An air piston drives a gripper's jaws through a rod and is returned by a spring. Datum: centre of the piston's lower stop face, Z towards the jaws.

- Bore: four-arc oval, 52 × 31 mm, end radius 13. Travel 8.9 mm.
- Stops: a cover rim 2 mm wide at Z 0; a housing step at Z 20.9 round a 42 × 26 chamber.
- Below Z 0 the cover is hollow, 48 × 27, down to Z −6.3.
- Rod: 11 mm, its end at Z 6.5, with an M5 thread and a seal ring in that end.
- Spring: 23.5 outside, 17.9 inside, upper seat at Z 32.5. It needs 36 mm of length at rest and pushes with 234 to 330 N.
- Two switches in the front wall at X ±3 must sense the piston.
- Air at 4 to 7 bar on either side; greased.
- 1,500 a year.

Step, stroke and lower stop leave 20.9 − 8.9 = 12 mm for the body. The spring's 36 mm ends at Z −3.5, below the lower stop face, so I hang a cup into the cover's hollow. It has a 2.5 mm floor, ends at Z −6 and has walls down to 1 mm at its flat sides.

I mill the piston from 7075 and anodise it. The oval is 0.2 mm smaller than the bore all round, because a PTFE band guides it and the aluminium must not rub. A 1.78 mm quad ring above the band is squeezed 13%.

A 17 mm hub centres the spring from inside. The 14 mm boss above it takes the rod in a socket 3 mm deep, and an M5 screw from below pulls the rod tight. Its head sinks through the hub into the boss, clear of the cover. Two magnets, 3 × 1.5 mm, sit in the front flank at X ±3, opposite the switches.

The part in build123d (millimetres):

```python
"""Piston."""

from collections import namedtuple
from math import radians, tan
from build123d import *

DEPTH = 42
TOP = 65.5
FRONT = -DEPTH / 2
FLOOR = TOP - 20
GROOVE_X = 3
GROOVE_Y = FRONT + 2.3
LEAD_IN = 0.3
WEDGE_Z = FLOOR + 0.5  # upper end of the rod; like TOP, FLOOR and PISTON_Z, a height above the housing's underside
ROOT_R = 0.5
ROD_D = 11
ROD_L = 31
PISTON_Z, PISTON_T, PISTON_PLAY = 8.5, 12, 0.2
CUP_L, CUP_W, CUP_H, CUP_T, CUP_HUB_D = 30.4, 26.4, 6, 2.5, 17
ROD_FLOOR, SPRING_FLOOR = WEDGE_Z - ROD_L - PISTON_Z, CUP_T - CUP_H
BOSS_D, BOSS_TOP, PISTON_SEAL_Z = 14, ROD_FLOOR + 3, 9.7
BAND_Z = 2.4
BAND_GROOVE_W = 2.6
MAGNET_D = 3
MAGNET_Y = -13.4
MAGNET_Z = 6.1
BORE_L = 52
BORE_W = 31
BORE_R = 13
SPRING_SEAT_D = 24.4
GLAND_DEEP = 1.55
GLAND_W = 2.3
UP = (0, 0, 1)
DOWN = (0, 0, -1)
IN = (0, 1, 0)
PITCH = {2.5: 0.45, 3: 0.5, 4: 0.7, 5: 0.8}
POINT = tan(radians(20)) / 2  # height of a 140 degree drill point for each mm of diameter
BOTH = (1, -1)
Drilled = namedtuple("Drilled", "at way d depth mouth", defaults=[0])
Sunk = namedtuple("Sunk", "at way d depth mouth", defaults=[0])
Tapped = namedtuple("Tapped", "at way d depth drilled")
GROOVES = [(i * GROOVE_X, GROOVE_Y) for i in BOTH]
ROD_SEAT = Sunk([(0, 0, BOSS_TOP)], DOWN, ROD_D, BOSS_TOP - ROD_FLOOR, LEAD_IN)
PISTON_HOLE = Drilled(ROD_SEAT.at, DOWN, 5.3, BOSS_TOP)
PISTON_SINK = Sunk([(0, 0, -CUP_H)], UP, 9, 8.7, LEAD_IN)
MAGNET_SEATS = Sunk([(x, -BORE_W / 2, MAGNET_Z) for x, _ in GROOVES], IN, MAGNET_D + 0.1, BORE_W / 2 + MAGNET_Y)
BASE = (Align.CENTER, Align.CENTER, Align.MIN)


def cut_holes(*patterns):
    """Cuts hole patterns into the part that is being built."""
    for h in patterns:
        with Locations(*[Plane(p, z_dir=h.way).location for p in h.at]):
            d, depth = h.d, h.depth
            Cylinder(d / 2, depth, align=BASE, mode=Mode.SUBTRACT)
            if isinstance(h, Tapped):
                d, depth = h.d - PITCH[h.d], h.drilled
                Cylinder(d / 2, depth, align=BASE, mode=Mode.SUBTRACT)
            elif h.mouth:
                Cone(d / 2 + h.mouth, d / 2, h.mouth, align=BASE, mode=Mode.SUBTRACT)
            if not isinstance(h, Sunk):
                with Locations((0, 0, depth)):
                    Cone(d / 2, 0, d * POINT, align=BASE, mode=Mode.SUBTRACT)


def oval(grow=0):
    """The cylinder's section of four tangent arcs, grown all round."""
    centre, half = BORE_L / 2 - BORE_R, BORE_W / 2
    flank_r = (centre**2 + half**2 - BORE_R**2) / (2 * (half - BORE_R))
    reach = (BORE_R + grow) / (flank_r - BORE_R)
    x, y = centre * (1 + reach), (flank_r - half) * reach
    with BuildSketch() as s:
        with BuildLine():
            for i in BOTH:
                ThreePointArc((i * x, -i * y), (i * (BORE_L / 2 + grow), 0), (i * x, i * y))
                ThreePointArc((i * x, i * y), (0, i * (half + grow)), (-i * x, i * y))
        make_face()
    return s.sketch


def cut_oval_groove(z, width, depth):
    """Cuts a groove round the part that is being built, its floor so far inside the cylinder's wall."""
    with BuildSketch(Plane.XY.offset(z)) as s:
        add(oval())
        add(oval(-depth), mode=Mode.SUBTRACT)
    extrude(s.sketch, width / 2, both=True, mode=Mode.SUBTRACT)


with BuildPart() as p:
    extrude(oval(-PISTON_PLAY), PISTON_T, dir=UP)
    chamfer(p.faces().filter_by(Plane.XY).edges(), LEAD_IN)
    cut_oval_groove(PISTON_SEAL_Z, GLAND_W, GLAND_DEEP)
    cut_oval_groove(BAND_Z, BAND_GROOVE_W, GLAND_DEEP)
    # Spring cup, with a hub that centres the spring and a boss for the rod
    with BuildSketch():
        SlotOverall(CUP_L, CUP_W)
    extrude(amount=-CUP_H)
    with Locations((0, 0, SPRING_FLOOR)):
        Cylinder(SPRING_SEAT_D / 2, PISTON_T - SPRING_FLOOR, align=BASE, mode=Mode.SUBTRACT)
        Cylinder(CUP_HUB_D / 2, -SPRING_FLOOR, align=BASE)
    Cylinder(BOSS_D / 2, BOSS_TOP, align=BASE)
    fillet(p.edges().filter_by(GeomType.CIRCLE).filter_by_position(Axis.Z, SPRING_FLOOR - 0.1, SPRING_FLOOR + 0.1), ROOT_R)
    cut_holes(ROD_SEAT, PISTON_HOLE, PISTON_SINK, MAGNET_SEATS)

result = p.part
```
